We need the upright side plate of the tower in a feed pushing robot. Two of them, 80 mm apart, carry the lifting eye and the pivots of two lifting links. Datum: the deck's top face, straight below the eye; y forward, z up.

- A cap with the eye rests on the plates at z = 535, centred on y = 0. Hoisting puts 3.15 kN on each plate.
- The links turn on 20 mm pins at y = −144.4, z = 125.3 and y = −139.7, z = 253.8. Each plate takes 1.5 kN fore and aft at the lower pin, 1 kN the other way at the upper one, and 250 N sideways.
- The links run outside the plates and thrust on their outer faces.
- The links' cross tubes sweep the space ahead of y = −70 from z = 75 to z = 310.

Slurry and silage acid reach it. Quantity: 3,000 a year.

The eye sits well ahead of the pins, and the cross tubes sweep the space between. So the plate is a column behind the tubes, with a head that leans forward above them.

It is laser-cut from 10 mm S235, welded to deck and cap, and powder-coated. The column is 95 mm wide, from y = −180 to −85, which leaves 15 mm to the tubes. Hoisting bends it with 3.15 kN × 132.5 mm = 417 N m. At a pin hole that gives about 35 MPa with the direct pull, so 10 mm is ample. The thickness also has to bear the side force, which bends the plate the weak way.

The foot spreads to 210 mm for a long weld on the deck. The head is 76 mm long under the cap. Large radii, 80 mm at the bends toward the head, keep the change of direction smooth.

Welding would pull the pin holes out of line, so both are reamed to 20 mm through the finished frame. Cut at 20 mm, they would leave the reamer nothing to true. So the laser cuts them at 18 mm, which leaves 1 mm all round; after welding they are drilled out in line and reamed.

CAD program (CadQuery, mm):

```python
"""Tower plate, drawn flat: x points forward, y up from the floor, z through the thickness. The brief's datum lies at x = -10, y = 265."""

import math
import cadquery as cq

TILT, PITCH = 3, 2.5
PLATE = 10
FOOT_R = 539
STRIP_T = 8
PIVOT_Z = 586
LIFT_Y = 10
LINK_L = 280
LINK_SWINGS = (0, 4.4)
POST_Y, POST_Z = 125, (-110, -260)
PIN_D = 20
PIN_HOLE = PIN_D - 2  # as laser-cut; drilled out in line and reamed to PIN_D after welding
DECK_Z = 255
TOWER_TOP = 800
TOWER_HEAD = 38
EYE_Y = -10


def cos(angle):
    return math.cos(math.radians(angle))


def outline(corners):
    """A plate through corners (x, y) or (x, y, radius)."""
    body = cq.Workplane("XY").polyline([c[:2] for c in corners]).close().extrude(PLATE)
    for x, y, radius in (c for c in corners if len(c) > 2):
        body = body.edges(cq.selectors.NearestToPointSelector((x, y, PLATE / 2))).fillet(radius)
    return body


STRIP_R = FOOT_R + STRIP_T
UPRIGHT = cos(TILT) * cos(PITCH)
LIFT = cq.Location((0, LIFT_Y, PIVOT_Z * UPRIGHT + STRIP_R * math.sqrt(1 - UPRIGHT**2)), (1, 0, 0), -PITCH)
LINKS = [LIFT * cq.Location((0, POST_Y, z), (1, 0, 0), -swing) * cq.Location((0, -LINK_L, 0)) for z, swing in zip(POST_Z, LINK_SWINGS)]
TOWER_HOLES = [link.toTuple()[0][1:] for link in LINKS]

foot = DECK_Z + PLATE
plate = outline([(-215, foot), (-5, foot), (-5, foot + 20), (-95, foot + 55, 30), (-95, 625, 80), (EYE_Y + TOWER_HEAD, TOWER_TOP - 20, 30), (EYE_Y + TOWER_HEAD, TOWER_TOP),
                 (EYE_Y - TOWER_HEAD, TOWER_TOP), (-190, 640, 80), (-190, foot + 70, 30), (-215, foot + 20)])
plate = plate.faces(">Z").workplane(origin=(0, 0, PLATE)).pushPoints(TOWER_HOLES).hole(PIN_HOLE)

result = plate
```
